In a brushless motor's rotor, this piece sits between the shaft and the ring magnets. Datum: the rear face of the shaft's collar; distances run back from it.

- Shaft: seat of 18.03 mm, from 0 to 75.5 mm; the piece stops against the collar.
- Magnets: three eight-pole rings, bore 31.06, outside 36.54, each 20 mm long, bonded on. They must lie from 4 to 64 mm, to face the stator.
- Sleeve over the magnets: bore 36.6, outside 37, from 2.5 to 64 mm. It needs a stop in front.
- Stator bore: 38 mm, with 0.5 mm a side to stay free.
- Flux must return from pole to pole behind the magnets.
- Torque 4 N m at peak, 3,000 rpm.
- The finished rotor is balanced by taking metal off this piece.
- 3,000 a year.

The magnets need magnetic steel behind them, and the torque hardly loads it; only the press on the shaft stresses it much. So the core is free-cutting 11SMnPb30, cold drawn, turned and bored in one chucking to keep the magnets true to the shaft.

It is 64 mm long. The magnets sit on 31 mm; with the 18 mm bore that leaves a 6.5 mm wall. Half a pole at that surface is pi x 31 / 16 = 6.1 mm wide, so the returning flux is no denser in the wall than where it enters.

Two steps at the front do the locating. A lip of 33.5 mm, 1.5 mm long, stops the first magnet at 4 mm. In front of it a flange of 37 mm, 2.5 mm thick, stops the sleeve. The flange is flush with the sleeve, so the 0.5 mm gap is kept, and it is the place to drill for balance at the front. A rotor this long for its diameter is balanced in two planes; the second is the core's bare rear face, 5.5 mm wide between its chamfers.

The bore is 18 mm, for a 0.03 mm press on the shaft. In the 6.5 mm wall that makes a pressure of 210,000 x 0.03 / (2 x 18) x (1 - (18 / 31)²) = 116 MPa and a hoop tension of 175 x (1 + (18 / 31)²) = 234 MPa at the bore, together an equivalent stress of about 310 MPa. Cold-drawn bar of this size yields at 375 MPa or more, so it holds; hot-rolled bar may yield.

The part in build123d (millimetres):

```python
"""C rotor core.

z = 0 is the core's rear end and z runs forward; the brief's datum, the rear face of the shaft's collar, is at z = 64.
The z values in Brushless are the whole motor's, counted from its front face.
"""

import math
from dataclasses import dataclass
from build123d import *

DRILL_POINT, MOUTH = 140, 0.3
STOCK = 0.5
SHEET = 0.5
INSULATOR_T = 1


@dataclass
class Brushless:
    """The active parts of a brushless motor; top is the z of the stack's front face."""
    outside: float
    bore: float
    yoke: float
    teeth: int
    tooth: float
    sheets: int
    top: float
    coil: tuple  # (radius, half width) at its inner and outer end
    poles: int
    core: float
    seat: float
    rings: int

    @property
    def length(self):
        return self.sheets * SHEET

    @property
    def rotor(self):
        return self.bore - 2 * AIR_GAP

    @property
    def neck(self):
        """The housing's bore in front of the shoulder that the stack stands on."""
        return self.outside - 2 * STATOR_SHOULDER

    @property
    def magnets_z(self):
        return self.top - self.rings * MAGNET_RING_L

    @property
    def collar(self):
        """Diameter and z of the shaft's collar, which the core is pressed up to."""
        return self.seat + 2, self.top + CORE_LIP + CORE_FLANGE

    @property
    def lead_ring(self):
        """Radius of the ring that joins the coils, and the z of its back from the stack's rear face."""
        return (self.coil[0][0] + self.coil[1][0]) / 2, -(self.coil[1][1] - self.tooth / 2 + INSULATOR_T + 1)


AIR_GAP = 0.5
STATOR_SHOULDER = 0.5
MAGNET_RING_L, CORE_LIP, CORE_FLANGE = 20, 1.5, 2.5
C_MOTOR = Brushless(66, 38, 4, 12, 5, 120, -28, ((21, 5.4), (27.5, 7)), 8, 31, 18, 3)


def broken(rows):
    """(radius, z) points of a turned outline, with its chamfers."""
    points = [Vector(row[0] / 2, row[1]) for row in rows]
    out = []
    for k, (row, p) in enumerate(zip(rows, points)):
        out += [p + (points[n % len(points)] - p).normalized() * row[2] for n in (k - 1, k + 1)] if len(row) > 2 else [p]
    return [(p.X, p.Y) for p in out]


def half_section(rows):
    with BuildSketch(Plane.XZ) as sketch:
        with BuildLine():
            Polyline(*broken(rows), close=True)
        make_face()
    return sketch.sketch


def drill(*patterns):
    """Cuts patterns of holes from the piece being built."""
    for h in patterns:
        if h.head:
            rows = [(h.head[0] + 2 * h.edge, 0), (h.head[0], -h.edge)] if h.edge else [(h.head[0], STOCK)]
            rows += [(h.head[0], -h.head[1]), (h.d, -h.head[1])]
        else:
            rows = [(h.d, 0)] if h.kind == "drilled" else [(h.d + 2 * MOUTH, 0), (h.d, -MOUTH)]
        rows += [(h.d, -h.depth)]
        if h.drilled_depth > h.depth:
            rows += [(h.core, -h.depth), (h.core, -h.drilled_depth)]
        point = 0 if h.through else h.core / 2 / math.tan(math.radians(DRILL_POINT / 2))
        with BuildPart(mode=Mode.PRIVATE) as hole:
            revolve(half_section([(0, rows[0][1]), *rows, (0, -h.drilled_depth - point)]), Axis.Z)
        add([h.face.location * Pos(x, y) * hole.part for x, y in h.at], mode=Mode.SUBTRACT)


def turned(rows, *patterns):
    with BuildPart() as piece:
        revolve(half_section(rows), Axis.Z)
        drill(*patterns)
    return piece.part


def rotor_core_rows(m):
    """The lip stops the magnets; the flange stops the sleeve, and is spotted to balance the rotor."""
    lip = m.rings * MAGNET_RING_L
    flange, end = lip + CORE_LIP, lip + CORE_LIP + CORE_FLANGE
    return [(m.seat, end, 0.3), (m.rotor, end, 0.3), (m.rotor, flange), (m.core + 2.5, flange), (m.core + 2.5, lip), (m.core, lip), (m.core, 0, 0.5), (m.seat, 0, 0.5)]


result = turned(rotor_core_rows(C_MOTOR))
```
